A warehouse robot shows a green status light on its front. Your piece covers the light and makes its separate green LEDs look like one even bar.

It sits in a recess in the front bezel. Measured from the bezel's face, the recess is 2 mm deep and 212.8 × 47.8 mm, with 4 mm corner radii. Behind it is an opening of about 203 × 38 mm, which leaves a ledge all round. The LEDs are 18 mm behind that ledge.

A grille just below stands 5 mm proud of the bezel. Anything that stands further out will meet walls first. The robot gets bumped and wiped down daily, and dust must not get in round the edge. 200 a year.

The LEDs are only 18 mm away, so clear sheet would show each as a dot. Green opal acrylic scatters the light and gives the colour even when the lamp is off.

I make it 212 × 47 mm, which leaves 0.4 mm all round in the recess for placing it and for the adhesive. It rests about 4 mm on the ledge on every side, and the bond there keeps dust out.

The sheet is 6 mm thick, stiff enough for a bar held only at its rim. With 2 mm sunk in the recess it stands 4 mm proud, so the grille at 5 mm still touches a wall first. The exposed front edge has a 1.5 mm chamfer, because a sharp acrylic corner chips.

A laser cuts the outline and a router adds the chamfer. At 200 a year a mould would not pay.

The model, in build123d:

```python
"""Window. Green opal acrylic, which also spreads the light.

Z points out of the robot. Z = 0 is the back, which lies on the ledge; the bezel's face is at z = 2.
"""

from build123d import *

window_w = 212
window_h = 47
window_r = 4
window_t = 6
window_edge = 1.5


def pad(w, l, r, z0, z1, at=((0, 0),), on=Plane.XY, mode=Mode.ADD):
    """Rectangles with corner radius r, extruded from z0 to z1 above the plane."""
    with BuildSketch(on.offset(z0)) as sketch:
        with Locations(*at):
            RectangleRounded(w, l, r) if r else Rectangle(w, l)
    extrude(sketch.sketch, z1 - z0, dir=on.z_dir, mode=mode)


def top_edges(part):
    return part.edges().group_by(Axis.Z)[-1]


with BuildPart() as window:
    pad(window_w, window_h, window_r, 0, window_t)
    chamfer(top_edges(window), window_edge)

result = window.part
```
